- Four of these hang a screw jack below a guide block, and keep the jack's screw parallel to the guides.
- Datum: the screw's axis. The pillars stand 18 mm to either side of it in one direction and 54 mm in the other.
- The jack's flange and the guide block's underside are 239 mm apart.
- M8 screws come in from both ends. They reach 16 mm past the flange and 20 mm past the block.
- A nut of 90 mm diameter travels on the axis between the pillars.
- Two columns of 45 mm diameter run 90 mm from the axis, in the 54 mm direction.
- Load: 7.7 kN of pull on the set of four; 30 kN if the drive runs against its upper stop. The screw has a lead of 10 mm, so its drive also twists the set about the axis: by 13 N m with the first pull, and by 50 N m at the stop.
- Inside a closed casing, dry.
- 960 a year.

What counts is that the four lengths match, since any difference tilts the screw against its guides. The pillars are therefore plain round bar, faced to 239 mm in sets of four.

C45 bright bar of 16 mm diameter needs no turning on its outside. It passes the travelling nut with 3.9 mm to spare: the pillar's centre is 56.9 mm from the axis, less 8 mm and the nut's 45 mm.

Each end has an M8 thread 24 mm deep, so the longer screw's 20 mm of reach can't bottom. Both ends are alike, and a pillar can go in either way up.

At the upper stop each pillar pulls 7.5 kN. Round the thread 151 mm² of steel remains, which gives 50 MPa. The twist of 50 N m pushes each pillar sideways with 220 N, at 56.9 mm from the axis. Over half the length that bends its ends by 26 N m and adds 70 MPa. The sum is 120 MPa, and C45 yields at 340 MPa or more. The M8 screws are the weaker link. Levered over the pillar's 8 mm radius, the bending adds 3.3 kN at most, so each screw pulls 10.8 kN, and in grade 8.8 they bear about 21 kN. Blackening is enough inside the casing.

The model, in CadQuery:

```python
"""Jack pillar. It stands on z = 0 with its own axis on z; the jack's screw is 18 and 54 to the side."""

import cadquery as cq

SHEET = 2
WALL_HEIGHT = 480
JACK_FLANGE_Z = (75, 89)
HEAD = (100, 290, 150)
HEAD_Z = WALL_HEIGHT - SHEET - HEAD[2]
PILLAR_D = 16
PILLAR_THREAD = (8, 24)
PITCH = {3: 0.5, 4: 0.7, 5: 0.8, 6: 1, 8: 1.25, 10: 1.5, 12: 1.75, 16: 2}


def blind_tap(d, depth):
    """A thread, and under it three pitches of the tapping drill with its point."""
    core, floor = (d - PITCH[d]) / 2, -depth - 3 * PITCH[d]
    return (
        cq.Workplane("XZ")
        .polyline([(0, 0), (d / 2, 0), (d / 2, -depth), (core, -depth), (core, floor), (0, floor - 0.6 * core)])
        .close()
        .revolve(360, (0, 0, 0), (0, 1, 0))
    )


length = HEAD_Z - JACK_FLANGE_Z[1]
tap = blind_tap(*PILLAR_THREAD)

result = (
    cq.Workplane("XY")
    .circle(PILLAR_D / 2)
    .extrude(length)
    .cut(tap.translate((0, 0, length)))
    .cut(tap.mirror("XY"))
)
```
